- Datum: lawn under the rear axle's middle, z up, nose toward −y.
- Covers a robotic mower's top, carries its controls and shades its camera window (y −368, z 199 to 235).
- Lies in the body shell's opening: half width 102 at y 170, growing to 127 at y −338; nose y −375.
- Six supports below, for 3.9 mm screws: (±103, −270, 208), (±103, −125, 226), (±58, 116, 222).
- Stop button: 84 x 49 at y −256, underside z 244; two 7.7 mm posts at x ±29 pass down through the cover to a lever, and a 12 mm spring round each stands on the cover. The lever swings on a 4 mm pin, held in the cover at y −318, z 240, until the button's rear edge has sunk 6 mm.
- Three keys at y −173, 21 mm apart, each with a 13 mm flexing web; display lens 58 x 26 at y −206.
- Height knob at y −80: 52 mm across, underside z 248, stem 14.6 mm; eleven settings, 30° apart.
- Rain sensor: two 3 mm electrodes at (±8, −136), pressed in.
- Under keys and display, on 2.9 mm screws: panel board, top z 232.5, at (±34, −212) and (±34, −170); round it a sealed pan, rim z 241.6, at (±52, −212) and (±52, −170).
- A charging rail on each flank at y −354, z 240: two 9 x 2.5 mm tabs reach in at y −328 and −380, z 236, for 2.9 mm screws at x ±70; two contact tongues at y −341 and −367.
- Front bezel round the camera window: 2.9 mm screws at (±56, −355), z 235.
- Glued on: a 56 mm badge at y −326 and a rating label at y 32.
- Loads: a slap on the stop button; 118 N when the mower lies on its back.
- Sun, rain, hose. 100,000 yearly.

Sun and a detailed shape at this volume point to ASA, injection moulded with a 3 mm wall and 0.5 mm clearance to the shell's opening.

A raised spine, about 158 mm wide, runs down the middle. Its front lip reaches y −401, 33 mm ahead of the window, and shades it. The controls sit in an 88 mm wide well sunk into the spine, with floors at z 238 under the stop button, 246 at the keys and 247 at the knob. The stop floor gives the button its 6 mm.

Water at the button and keys leaves by a 5.5 x 44 mm slot on each side, water round the knob by the gap round its stem. The button's posts pass 9.4 mm holes with about 0.8 mm to spare, so they cannot rub. The display opening is 54 x 22, which leaves the lens a 2 mm ledge.

A rib across the spine, just ahead of the well, braces the roof and sides near the button's hinge pin against a slap. The button's rear edge lands beside the 8 mm step up to the keys, which stiffens the floor there. A grid of 1.9 mm ribs backs the flat rear. Eleven ticks are sunk round the knob. Six bosses take the 3.9 mm screws from below, and fourteen slimmer ones the 2.9 mm screws.

The model, in build123d:

```python
"""Top cover."""

import functools
import math
from build123d import *

ADD, CUT, KEEP = Mode.ADD, Mode.SUBTRACT, Mode.INTERSECT
HERE = ((0, 0),)
WALL = 3
DRAFT = 1
BIG = dict(pilot=3.1, clear=4.4, boss=8.4, depth=11.5)
SMALL = dict(pilot=2.3, clear=3.3, boss=6.4, depth=9)
TROUGH = ((102, 170), (107, 50), (114, -90), (119, -200), (125, -300), (127, -338))  # the dark top lies in it
TROUGH_NOSE, TROUGH_Z = -375, 220
BODY_MOUNTS = ((103, -270, 208), (103, -125, 226), (58, 116, 222))  # x, y, z of the cover's bosses
DECK_HALF, SPINE_HALF, SPINE_FALL, SPINE_TOP, SPINE_LEAN = 125, 79, 3, 254, 0.02
DECK_ROWS = (
    (-440, 146, 14, 250), (-385, 184, 13, 251), (-360, 199, 12, 251), (-340, 208, 11, 252), (-300, 223, 10, 252),
    (-250, 237, 9, 253), (-200, 245, 8, 254), (-150, 249, 8, 254), (-80, 250, 8, 254), (0, 250, 8, 254),
    (60, 248, 8, 252), (100, 242, 8, 246), (130, 231, 8, 235), (190, 197, 8, 201),
)
COVER_END = 130
SEAM_Y, SEAM, LABEL_Y, LABEL = -20, (1, 0.6), 32, (94, 46, 0.4)  # the seam behind the dial, and the recess for the rating label
COVER_RIB_X, COVER_RIBS, STOP_RIB_Y = 70, (-16, 12, 40, 68), -291
VISOR = ((-370, 190), (-401, 243))  # foot and lip of the slanted mouth
WELL_HALF, WELL_Y = 44, (-284, -31)
STOP_FLOOR, KEY_FLOOR, ISLAND_Z, DIAL_FLOOR = 238, 246, 251.5, 247
STOP_EDGE, ISLAND_Y = -228, (-153, -119)
DIAL_Y = -80
KNOB_D = 52
STOP_Y = -256
STOP_POST_X = 29
STOP_POST_D = 7.7
WELL_DRAIN = (5.5, 44)
STOP_HINGE = (-318, 240)
STOP_PIN = (4, 158)
KEY_Y = -173
KEY_PITCH = 21
KEY_WEB_D = 13
DISPLAY_Y = -206
DISPLAY = (58, 26)
RAIN_Y, RAIN_X, RAIN_PAD, ELECTRODE_D = -136, 8, (29, 13, 0.7), 3
BADGE_Y = -326
BADGE_D = 56
BADGE_CUT = 6
BADGE_CORNER = 2
BADGE_Z = 250.6
RAIL_Y = -354
RAIL_Z = 240
RAIL_TONGUE = 13
RAIL_TAB, RAIL_TAB_AT, RAIL_SCREW_X = (9, 2.5, 13), (26, -4), 70
BEZEL_TAB_Z = 235
BEZEL_SCREWS = ((56, -355), (-56, -355))
PANEL_Z, PANEL_SCREWS = 232.5, ((34, -212), (-34, -212), (34, -170), (-34, -170))
PAN_GAP = 1.4
PAN_SCREWS = ((52, -212), (-52, -212), (52, -170), (-52, -170))
LIFT, LIFT_STEP, DIAL_STEP = 25, 5, 30  # 30 to 80 mm in eleven steps
STEPS = 2 * LIFT // LIFT_STEP + 1
DIAL_HALF = DIAL_STEP * (STEPS - 1) // 2
RAIN, RAIN_Z = ((RAIN_X, RAIN_Y), (-RAIN_X, RAIN_Y)), ISLAND_Z + RAIN_PAD[2]
PAN_TOP = KEY_FLOOR - WALL - PAN_GAP
RAIL_TAB_Z = RAIL_Z + RAIL_TAB_AT[1]
ACROSS = Plane.YZ  # features along x: a spot is (y, z)


def lean(height, draft=DRAFT):
    return abs(height) * math.tan(math.radians(draft))


def paired(spots):
    """Each spot and its twin on the other side."""
    return [(side * x, *rest) for x, *rest in spots for side in ((1, -1) if x else (1,))]


def post(d, z0, z1, spots=HERE, mode=ADD, draft=DRAFT, plane=Plane.XY):
    """Round bosses or holes, d across at z0, that narrow by the draft on their way to z1."""
    radii = (d / 2, d / 2 - lean(z1 - z0, draft))[:: 1 if z1 > z0 else -1]
    with Locations(*(plane.location * Pos(x, y, (z0 + z1) / 2) for x, y in spots)):
        if draft:
            Cone(*radii, abs(z1 - z0), mode=mode)
        else:
            Cylinder(d / 2, abs(z1 - z0), mode=mode)


def hole(d, z0, z1, spots=HERE, plane=Plane.XY):
    post(d, z0, z1, spots, CUT, 0, plane)


def plan(corners, grow=0, z=0):
    """A symmetric outline from the (x, y, radius) of its +x corners, front to rear, grown all round."""
    ring, arcs = [*corners, *((-x, y, r) for x, y, r in corners[::-1])], []
    for a, (x, y, r), c in zip(ring[-1:] + ring[:-1], ring, ring[1:] + ring[:1]):
        point = Vector(x, y, z)
        u, v = (point - Vector(*a[:2], z)).normalized(), (Vector(*c[:2], z) - point).normalized()
        side, middle = math.copysign(1, u.cross(v).Z), (u + v).normalized()
        centre = point + (v - u).normalized() * r / middle.dot(u)
        arcs.append([centre + Vector(t.Y, -t.X) * side * max(r + side * grow, 0.2) for t in (u, middle, v)])
    return Wire([edge for arc, following in zip(arcs, arcs[1:] + arcs[:1]) for edge in (Edge.make_three_point_arc(*arc), Edge.make_line(arc[2], following[0]))])


def oblong(width, length, radius, y=0):
    return ((width / 2, y - length / 2, radius), (width / 2, y + length / 2, radius))


def tapered(corners, z0, z1, grow=0, draft=DRAFT):
    return Solid.make_loft([plan(corners, grow, z0), plan(corners, grow - lean(z1 - z0, draft), z1)], ruled=True)


def block(corners, z0, z1, grow=0, mode=ADD, draft=DRAFT, spots=HERE, plane=Plane.XY):
    """A pad or pocket with that plan at z0, which narrows by the draft on its way to z1."""
    with Locations(*(plane.location * Pos(x, y) for x, y in spots)):
        add(tapered(corners, z0, z1, grow, draft), mode=mode)


def ribs(ends, thick, z0, z1, far=None, draft=0.6):
    """Ribs from spot to spot, rooted at z0 and reaching z1, or far at their second end."""
    made = []
    for a, b in ends:
        a, b = Vector(*a), Vector(*b)
        along = (b - a).normalized()
        aside, sections = Vector(-along.Y, along.X), []
        for point, z, inward in ((a, z1, 1), (b, z1 if far is None else far, -1)):
            less = lean(z - z0, draft)
            root, tip = point + Vector(0, 0, z0), point + Vector(0, 0, z) + along * inward * less
            sections.append(Wire.make_polygon([root - aside * thick / 2, root + aside * thick / 2, tip + aside * (thick / 2 - less), tip - aside * (thick / 2 - less)]))
        made.append(Solid.make_loft(sections, ruled=True))
    add(made)


def outline(points, plane):
    return Face(Wire.make_polygon([plane.from_local_coords(tuple(p)) for p in points]))


def spun(points, mode=ADD, spots=HERE):
    """A section of (radius, z) turned about upright axes."""
    with Locations(*spots):
        add(Solid.revolve(outline(points, Plane.XZ), 360, Axis.Z), mode=mode)


def ring(outer, inner, height):
    with BuildPart() as part:
        spun([(inner / 2, 0), (outer / 2, 0), (outer / 2, height), (inner / 2, height)])
    return part.part


def across(points, half):
    """A side view of (y, z) drawn out along x to both sides."""
    return Solid.extrude(outline(points, ACROSS.offset(-half)), (2 * half, 0, 0))


def screw_boss(screw, spots, top, under, wall):
    """Bosses for thread-forming screws on a floor whose far face is at under; tall ones are cored from that face."""
    way = math.copysign(1, top - under)
    blind = top - way * (screw["depth"] + 2)
    left = way * (blind - under)
    post(screw["boss"], top, under + way * wall / 2, spots, draft=-0.8)
    if left < 0:
        post(screw["boss"], under + way * wall / 2, blind, spots)
    elif left > 2:
        post(screw["boss"] - 3.4, blind, under - way, spots, CUT, -0.8)
    post(screw["pilot"] + 0.1, top, top - way * screw["depth"], spots, CUT, 0.5)


def eased(rows, step):
    """Rows at even steps of their first column, on curves that pass through the given ones and never overshoot them."""
    gaps = [b[0] - a[0] for a, b in zip(rows, rows[1:])]
    rates = [[(v - u) / h for u, v in zip(a, b)] for a, b, h in zip(rows, rows[1:], gaps)]
    slopes = [rates[0], *([2 * p * q / (p + q) if p * q > 0 else 0 for p, q in zip(a, b)] for a, b in zip(rates, rates[1:])), rates[-1]]
    count, out = round(sum(gaps) / step), []
    for i in range(count + 1):
        y = rows[0][0] + i * sum(gaps) / count
        k = min(sum(row[0] <= y for row in rows) - 1, len(gaps) - 1)
        t, h = (y - rows[k][0]) / gaps[k], gaps[k]
        out.append([(1 + 2 * t) * (1 - t) ** 2 * a + t * (1 - t) ** 2 * h * p + t * t * (3 - 2 * t) * b + t * t * (t - 1) * h * q
                    for a, b, p, q in zip(rows[k], rows[k + 1], slopes[k], slopes[k + 1])])
    return out


def flipped(point):
    return Vector(-point.X, point.Y, point.Z)


def toward(a, b, length):
    return a + (b - a) * min(length / (b - a).length, 0.45)


def both_sides(curves, over):
    """A closed outline from the Bezier curves of its +x side and the control point of the curve that crosses the middle."""
    curves, over = [[Vector(p) for p in curve] for curve in curves], Vector(over)
    first, last = curves[0][0], curves[-1][-1]
    middle = [last, over, flipped(over), flipped(last)] if over.X else [last, over, flipped(last)]
    every = [*curves, middle, *([flipped(p) for p in curve[::-1]] for curve in curves[::-1]), [flipped(first), first]]
    return Wire([Edge.make_line(*curve) if len(curve) == 2 else Edge.make_bezier(*curve) for curve in every])


@functools.cache
def trough_prism(grow):
    lines = []
    for z in (150, 280):
        more = grow + (z - TROUGH_Z) * lean(1, 2)
        side, nose = [Vector(x + more, y, z) for x, y in TROUGH], TROUGH_NOSE - more
        corner = [side[-1], (side[-1].X + 1, nose + 13, z), (side[-1].X - 4, nose + 7, z), (95, nose + 4, z)]
        lines.append(both_sides([side, corner], (0, nose - 4, z)))
    return Solid.make_loft(lines, ruled=True)


def deck_rows(drop):
    rows = eased(DECK_ROWS, 30)
    for k, (y, deck, fall, spine) in enumerate(rows):
        a, b = rows[max(k - 1, 0)], rows[min(k + 1, len(rows) - 1)]
        deck_drop, spine_drop = (drop * math.hypot(1, (b[i] - a[i]) / (b[0] - a[0])) for i in (1, 3))
        yield y, deck - deck_drop, fall / DECK_HALF**2, spine - spine_drop


def spine_side(z, inset=0):
    return SPINE_HALF - inset + SPINE_LEAN * (SPINE_TOP - z)


def cover_loft(inset, edge=170):
    """The shoulders with the spine standing on them."""
    sections = []
    for y, z, k, top in deck_rows(inset):
        brow_z, root = top - SPINE_FALL * (1 - inset / SPINE_HALF) ** 2, spine_side(z - k * (SPINE_HALF - inset) ** 2, inset)
        rim, foot = Vector(edge, y, z - k * edge**2), Vector(root, y, z - k * root**2)
        brow, crown = Vector(spine_side(brow_z, inset), y, brow_z), Vector(0, y, 2 * top - brow_z)
        a, b = toward(brow, foot, 2), toward(brow, crown, 2)
        sections.append(both_sides([((edge, y, 90), rim), (rim, ((edge + root) / 2, y, z - k * edge * root), foot), (foot, a), (a, brow, b)], crown))
    return Solid.make_loft(sections)


def well(inset):
    """The recess for stop button, keys, rain sensor and dial."""
    steps = [(WELL_Y[0] - 10, STOP_FLOOR), (STOP_EDGE + inset, STOP_FLOOR), (STOP_EDGE + 0.5 + inset, KEY_FLOOR),
             (ISLAND_Y[0] - 2 + inset, KEY_FLOOR), (ISLAND_Y[0] + inset, ISLAND_Z), (ISLAND_Y[1] - inset, ISLAND_Z),
             (ISLAND_Y[1] + 3 - inset, DIAL_FLOOR), (WELL_Y[1] - 11 + inset / 3, DIAL_FLOOR), (WELL_Y[1] - 4 + inset / 3, ISLAND_Z), (WELL_Y[1] + 10, ISLAND_Z)]
    floor = across([*((y, z - inset) for y, z in steps), (steps[-1][0], 270), (steps[0][0], 270)], 60)
    return tapered(oblong(2 * WELL_HALF, WELL_Y[1] - WELL_Y[0], 7, sum(WELL_Y) / 2), 260, 230, inset, 2) & floor


@functools.cache
def cover_body(inset):
    return cover_loft(inset) - well(inset)


def rail_holes():
    """Diameter and (y, z) of the holes in the spine's sides, behind the rails: the stop lever's pin, and the contacts' tongues."""
    return [(STOP_PIN[0] + 0.2, STOP_HINGE), *((8, (RAIL_Y + s * RAIL_TONGUE, RAIL_Z - 1.5)) for s in (1, -1))]


def rail_windows():
    """Size and spots (y, z) of the windows for the rails' tabs."""
    return (RAIL_TAB[0] + 0.4, RAIL_TAB[1] + 0.4), [(RAIL_Y + s * RAIL_TAB_AT[0], RAIL_TAB_Z) for s in (1, -1)]


def rail_screws(side):
    return [(side * RAIL_SCREW_X, y) for y, _ in rail_windows()[1]]


def key_spots():
    return [(k * KEY_PITCH, KEY_Y) for k in (-1, 0, 1)]


def stop_posts():
    return paired([(STOP_POST_X, STOP_Y)])


def badge_outline(grow):
    with BuildSketch() as badge:
        Circle(BADGE_D / 2 + grow)
        with Locations((0, BADGE_CUT + grow + BADGE_D / 2)):
            Rectangle(2 * BADGE_D, BADGE_D, mode=CUT)
        fillet(badge.vertices().group_by(Axis.Y)[-1], BADGE_CORNER + grow)
    return badge.sketch


@functools.cache
def make_top_cover():
    short_bosses = ((RAIL_TAB_Z + RAIL_TAB[1] / 2, rail_screws(1) + rail_screws(-1)), (PAN_TOP, PAN_SCREWS))
    with BuildPart() as room:
        add(trough_prism(-0.5))
        add(across([VISOR[0], (-340, VISOR[0][1]), (-340, 270), (VISOR[1][0] + 1, 270), VISOR[1]], SPINE_HALF + 3))
        split(bisect_by=Plane.XZ.offset(-COVER_END), keep=Keep.TOP)
    with BuildPart() as bosses:
        for x, y, z in BODY_MOUNTS:
            post(BIG["boss"], z, z + 30, paired([(x, y)]), draft=-DRAFT)
        for z, spots in ((BEZEL_TAB_Z, BEZEL_SCREWS), *short_bosses):
            post(SMALL["boss"], z, 255, spots, draft=-DRAFT)
        ribs([((-COVER_RIB_X, y), (COVER_RIB_X, y)) for y in COVER_RIBS] + [((x, COVER_RIBS[0] - 6), (x, COVER_RIBS[-1] + 6)) for x in (-48, -16, 16, 48)], 1.9, 256, 240)
        ribs([((-SPINE_HALF, STOP_RIB_Y), (SPINE_HALF, STOP_RIB_Y))], 1.9, 256, STOP_FLOOR - WALL)  # takes a blow on the stop button
        add(cover_body(WALL / 2), mode=KEEP)
    with BuildPart() as seam:
        block(oblong(2 * DECK_HALF, SEAM[0], 0.2, SEAM_Y), 230, 260, draft=0)
        add(cover_loft(SEAM[1]), mode=CUT)
    with BuildPart() as label:
        block(oblong(*LABEL[:2], 3, LABEL_Y), 240, 260, draft=0)
        add(cover_loft(LABEL[2]), mode=CUT)
    with BuildPart() as cover:
        add(cover_body(0))
        add([seam.part, label.part], mode=CUT)
        add(room.part, mode=KEEP)
        add(cover_body(WALL), mode=CUT)
        add(bosses.part)
        for x, y, z in BODY_MOUNTS:
            post(BIG["pilot"] + 0.1, z, z + BIG["depth"] + 2.5, paired([(x, y)]), CUT, 0.5)
        post(SMALL["pilot"] + 0.1, BEZEL_TAB_Z, BEZEL_TAB_Z + SMALL["depth"], BEZEL_SCREWS, CUT, 0.5)
        for z, spots in short_bosses:
            post(SMALL["pilot"] + 0.1, z, z + SMALL["depth"] - 1, spots, CUT, 0.5)
        screw_boss(SMALL, PANEL_SCREWS, PANEL_Z, KEY_FLOOR, WALL)
        # the stop button's posts pass the floor without touching it; rain and silt leave by a slot along each side
        hole(STOP_POST_D + 1.7, STOP_FLOOR - WALL, STOP_FLOOR, stop_posts())
        block(oblong(*WELL_DRAIN, 2), STOP_FLOOR - WALL, STOP_FLOOR, mode=CUT, draft=0, spots=paired([(WELL_HALF - 1 - WELL_DRAIN[0] / 2, STOP_Y + 2)]))
        # keys, display, rain electrodes, dial
        hole(KEY_WEB_D, KEY_FLOOR - WALL, KEY_FLOOR, key_spots())
        block(oblong(*DISPLAY, 3, DISPLAY_Y), KEY_FLOOR, KEY_FLOOR - WALL, -2, CUT)
        post(7, ISLAND_Z - 1, ISLAND_Z - 7, RAIN)
        block(oblong(*RAIN_PAD[:2], 5, RAIN_Y), ISLAND_Z - 0.2, RAIN_Z, draft=20)
        hole(ELECTRODE_D - 0.1, ISLAND_Z - 7, RAIN_Z, RAIN)
        hole(18, DIAL_FLOOR - WALL, DIAL_FLOOR, [(0, DIAL_Y)])
        with Locations((0, DIAL_Y, DIAL_FLOOR)), PolarLocations(KNOB_D / 2 + 5.5, STEPS, -90 - DIAL_HALF, DIAL_STEP * STEPS):
            Box(6, 1.6, 1.2, mode=CUT)  # a tick for each cutting height
        extrude(Pos(0, BADGE_Y, BADGE_Z) * badge_outline(0.2), 4, mode=CUT)
        with Locations((0, BADGE_Y, BADGE_Z)):  # the seam round the badge closes to a full ring
            add(ring(BADGE_D + 2 * SEAM[0], BADGE_D, 4), mode=CUT)
        size, windows = rail_windows()
        for side in (1, -1):
            inside, outside = side * (SPINE_HALF - WALL - 0.5), side * (SPINE_HALF + 4)
            block(oblong(*size, 0.5), inside, outside, mode=CUT, draft=0, spots=windows, plane=ACROSS)
            for d, spot in rail_holes():
                hole(d, inside, outside, [spot], ACROSS)
    return cover.part


result = make_top_cover()
```
